A vane pump's leakage, about 1 L/min of hot oil, goes through a fan cooler before it returns to the tank. Design the tube from pump to cooler. The pump's case should see no more than 1 bar.

In mm from the middle of the lid's top face, with x right, y back and z up, the tube ends at:
- the cooler: (-17, 28, 236), entered leftward
- the pump: (318, -46.5, 80), entered forward

Both fittings take 10 mm tube, 12 mm deep. The tube is put on the pump first, and the cooler then slides onto it from the left.

A pressure hose arches over this space. Its legs stand upright at (268, -2) and (278, 112), with nuts 25 across their corners, and from y 23 to 87 its arch stays above z 300.

One is needed for each of 200 units a year.

The way through is under the hose's arch. I keep the tube at y 28 until it is past the hose, which leaves 12 mm to the nearer nut, and turn it forward to the pump only at x 318.

It starts level from the cooler and runs straight for 236 mm along x, so the cooler can slide on over a straight end. From there it slopes down at 61 degrees to the pump's height. A square path would also need two bends, but 56 mm more tube.

The tube is 10 x 1 mm steel. Its 8 mm bore has 50 mm², in which 1 L/min moves at 0.33 m/s, so it adds next to nothing to the pressure in the pump's case. Both bends have a radius of 24 mm, and more than 50 mm stays straight at each end for nut and bite ring.

It is painted against rust. The ends are masked, because the bite rings must grip bare steel.

The part in OpenSCAD (millimetres):

```openscad
// Drain tube. The origin is the middle of its cooler end, not of the lid; x points right, y back and z up.

$fn = 96;
eps = 0.01;

G14 = [13.16, 1.337];
FLANGE_X = 250;
AXIS_Y = -117;
AXIS_H = 90;
PUMP_DRAIN_X = 68;
PUMP_DRAIN_Z = -10;
THRUST_PAD_Y = 48.5;
COOLER_AT = [-47, -97];
COOLER_PORTS = 250;
COOLER_PORT_Z = 214;
DRAIN_STUD = [G14, 10, 19, 19, 34];
COOLER_ELBOW = [G14, 10, 15, 19, 22, 42];
STAB = 12;
DRAIN_KNEE_X = 233;

d = DRAIN_STUD[1];
wall = 1;
radius = 24;

// The tube's ends, with heights above the lid
hot = [
    COOLER_AT[0] + COOLER_ELBOW[5] - STAB,
    COOLER_AT[1] + COOLER_PORTS / 2,
    COOLER_PORT_Z + COOLER_ELBOW[4]
];
pump = [
    FLANGE_X + PUMP_DRAIN_X,
    AXIS_Y + THRUST_PAD_Y + DRAIN_STUD[4] - STAB,
    AXIS_H + PUMP_DRAIN_Z
];

// The middle line: level from the cooler, down at a slope, then level to the pump
run = pump[0] - DRAIN_KNEE_X;
drop = hot[2] - pump[2];
slope = atan2(drop, run);
knee = radius * tan(slope / 2);  // from the corner to the start of its bend

leg_hot = DRAIN_KNEE_X - hot[0] - knee;
leg_slope = norm([run, drop]) - knee - radius;
leg_pump = hot[1] - pump[1] - radius;

// A bend that starts upwards at the origin and turns towards +x
module bend(r, angle) {
    translate([radius, 0, 0])
        rotate([90, 0, 180])
            rotate_extrude(angle = angle)
                translate([radius, 0])
                    circle(r);
}

// Places its children at the far end of a bend, with z along the tube
module after_bend(angle) {
    translate([radius, 0, 0])
        rotate([0, angle, 0])
            translate([-radius, 0, 0])
                children();
}

// A solid rod along the middle line, longer by extra at both ends
module rod(r, extra = 0) {
    rotate([0, 90, 0]) {
        translate([0, 0, -extra])
            cylinder(h = leg_hot + extra + eps, r = r);
        translate([0, 0, leg_hot]) {
            bend(r, slope);
            after_bend(slope) {
                translate([0, 0, -eps])
                    cylinder(h = leg_slope + 2 * eps, r = r);
                translate([0, 0, leg_slope])
                    rotate([0, 0, -90]) {
                        bend(r, 90);
                        after_bend(90)
                            translate([0, 0, -eps])
                                cylinder(h = leg_pump + eps + extra, r = r);
                    }
            }
        }
    }
}

difference() {
    rod(d / 2);
    rod(d / 2 - wall, extra = 1);
}
```
